Design the lid of a junction box on a robot's base, where two supply cables enter. Datum: the joint face with the box, at its centre; y up, z outward.

The box is 118 × 104 mm with 4 mm corners. It has M4 threads, 11 mm deep, on a rectangle of 107 × 93, and a land round each that sets the squeeze of a flat gasket. Its walls are at least 3 mm thick, and metal fills its inner corners round the threads.

Two glands, M25 × 1.5 with an 8 mm thread and 30 mm across the flats, sit at x ±28, y −27. They take 18 mm cables. The terminals lie 20 mm below the joint face, right behind the glands. The stiff cores need at least 35 mm between gland and terminals to spread.

People pull on the cables and brush against the lid. Splashes occur. 150 a year.

The cores' need for space sets the depth. A flat lid would leave less than 20 mm between gland and terminals. This one is a 26 mm deep hood, so the gland's thread ends 18 mm above the joint face and 38 mm from the terminals.

It is milled from 6061-T6 and painted. The top is 6 mm thick, which gives the M25 × 1.5 glands four turns of thread against a pull on the cable. The room behind it is 20 mm deep, with 3 mm walls and filled corners, so the gasket lies on metal on both sides.

The M4 screws stand in Ø8 wells, 5 mm deep, which hide their heads. M4 × 30 screws then reach 9 mm past the joint face, inside the 11 mm threads. The outer edges are chamfered 0.5 mm and the wells 0.3 mm, because hands touch them.

CAD program (CadQuery, mm):

```python
"""Box lid."""

import cadquery as cq

BOX_W = 118
BOX_H = 104
BOX_Z = 65
BOX_R = 4
LID_L = 26
BOX_WALL = 3
BOX_POCKET_R = 15
LID_SCREWS, LID_POST = (107, 93), 15
GLAND_Y = 28
GLAND_Z = 38
GLAND_M = 25
CLEAR = {2.5: 2.9, 3: 3.4, 4: 4.5, 5: 5.5, 6: 6.6, 10: 11}
WELL = {3: 6.5, 4: 8, 5: 10}
EDGE = 0.5
BREAK = 0.3


def box_room(depth):
    """The room, which keeps a post in each corner for the lid's screws."""
    return (
        cq.Workplane("XY")
        .rect(BOX_W - 2 * BOX_WALL, BOX_H - 2 * BOX_WALL)
        .extrude(depth)
        .edges("|Z")
        .chamfer(LID_POST)
        .edges("|Z")
        .fillet(BOX_POCKET_R)
    )


LID_TOP, LID_WELL = 6, 5


def gland_places():
    return [(s * GLAND_Y, GLAND_Z - BOX_Z) for s in (-1, 1)]


def make_box_lid():
    lid = (
        cq.Workplane("XY")
        .rect(BOX_W, BOX_H)
        .extrude(LID_L)
        .edges("|Z")
        .fillet(BOX_R)
        .faces("<Z or >Z")
        .edges()
        .chamfer(EDGE)
        .cut(box_room(LID_L - LID_TOP))
    )
    return (
        lid.faces(">Z")
        .workplane(origin=(0, 0, LID_L))
        .rarray(*LID_SCREWS, 2, 2)
        .cskHole(WELL[4], WELL[4] + 2 * BREAK, 90, depth=LID_WELL)
        .faces(">Z")
        .workplane(origin=(0, 0, LID_L))
        .rarray(*LID_SCREWS, 2, 2)
        .hole(CLEAR[4])
        .faces(">Z")
        .workplane(origin=(0, 0, LID_L))
        .pushPoints(gland_places())
        .hole(GLAND_M, LID_TOP)
    )


result = make_box_lid()
```
